- Covers a 3 mm camera lead where it leaves the top of a terminal and enters the mast behind it.
- Datum: the mast's axis at the level of the terminal's top face. Mast: 18 mm outside.
- Lead outlet: 29 mm ahead of the axis, in a rubber grommet with a head 8.5 mm across.
- Window in the mast's front: 6 mm wide, from 11 to 33 mm up.
- A joint block on the mast starts 39 mm up. An antenna 13 mm across stands 20 mm to one side of the outlet.
- It goes on last, with the lead already in place, and comes off for service without tools.
- Rain, sun and salt. 200 a year.

Since the lead is already through the window, the hood can't be threaded over the mast. It clips on from the front: a 38 mm high sleeve, open at the back, with two springy jaws.

The jaws are 1.65 mm thick, bored to 17.7 mm so that they grip the 18 mm mast. Their mouth is 15 mm wide, so each opens about 1.5 mm as it snaps over. PA12 bends that far again and again, and powder printing makes the hollow shape without a mould.

From the sleeve a nose reaches forward over the outlet, to 36 mm ahead of the axis. The channel inside it is 9 mm wide; it fits over the 8.5 mm grommet head, and that keeps the hood from turning on the mast. The roof climbs from the nose to the window, so the lead rises in an easy sweep and rain runs off forward. At 12 mm wide, the nose stays clear of the antenna. The sleeve covers the window's top by 5 mm and ends 1 mm under the joint block.

CAD program (CadQuery, mm):

```python
"""Cable hood."""

import math
import cadquery as cq

MAST_D = 18
HOOD_D = 21
HOOD_H = 38
HOOD_W = 12
HOOD_NOSE = -36
HOOD_WAY = 9
HOOD_MOUTH = 15
HOOD_GRIP = 0.3


def make_cable_hood():
    """About the mast's axis at the terminal's top: it leads the camera cable into the mast.
    Its two thin jaws spring round the mast from the front, and the outlet grommet keeps it from turning."""
    root = -HOOD_D / 2 + 4
    nose = (
        cq.Workplane("YZ")
        .polyline([(root, 0), (HOOD_NOSE, 0), (HOOD_NOSE, 7), (-19, 19), (root - 5, HOOD_H - 2), (root, HOOD_H - 2)])
        .close()
        .extrude(HOOD_W / 2, both=True)
        .edges(cq.selectors.NearestToPointSelector((0, HOOD_NOSE, 7)))
        .fillet(4)
        .edges(cq.selectors.NearestToPointSelector((0, -19, 19)))
        .fillet(20)
    )
    way = (
        cq.Workplane("YZ")
        .polyline([(0, 0), (HOOD_NOSE + 2, 0), (HOOD_NOSE + 2, 6), (-17.4, 17.8), (root - 3.5, HOOD_H - 5), (0, HOOD_H - 5)])
        .close()
        .extrude(HOOD_WAY / 2, both=True)
    )
    bore = cq.Workplane("XY").circle((MAST_D - HOOD_GRIP) / 2).extrude(HOOD_H)
    tip = math.sqrt((MAST_D - HOOD_GRIP) ** 2 - HOOD_MOUTH**2)
    # the jaws' mouth
    mouth = (
        cq.Workplane("XY")
        .polyline([(0, 0), (HOOD_MOUTH, tip), (HOOD_MOUTH, HOOD_D), (-HOOD_MOUTH, HOOD_D), (-HOOD_MOUTH, tip)])
        .close()
        .extrude(HOOD_H)
    )
    return (
        cq.Workplane("XY")
        .circle(HOOD_D / 2)
        .extrude(HOOD_H)
        .union(nose)
        .cut(way)
        .cut(bore)
        .cut(mouth)
    )


result = make_cable_hood()
```
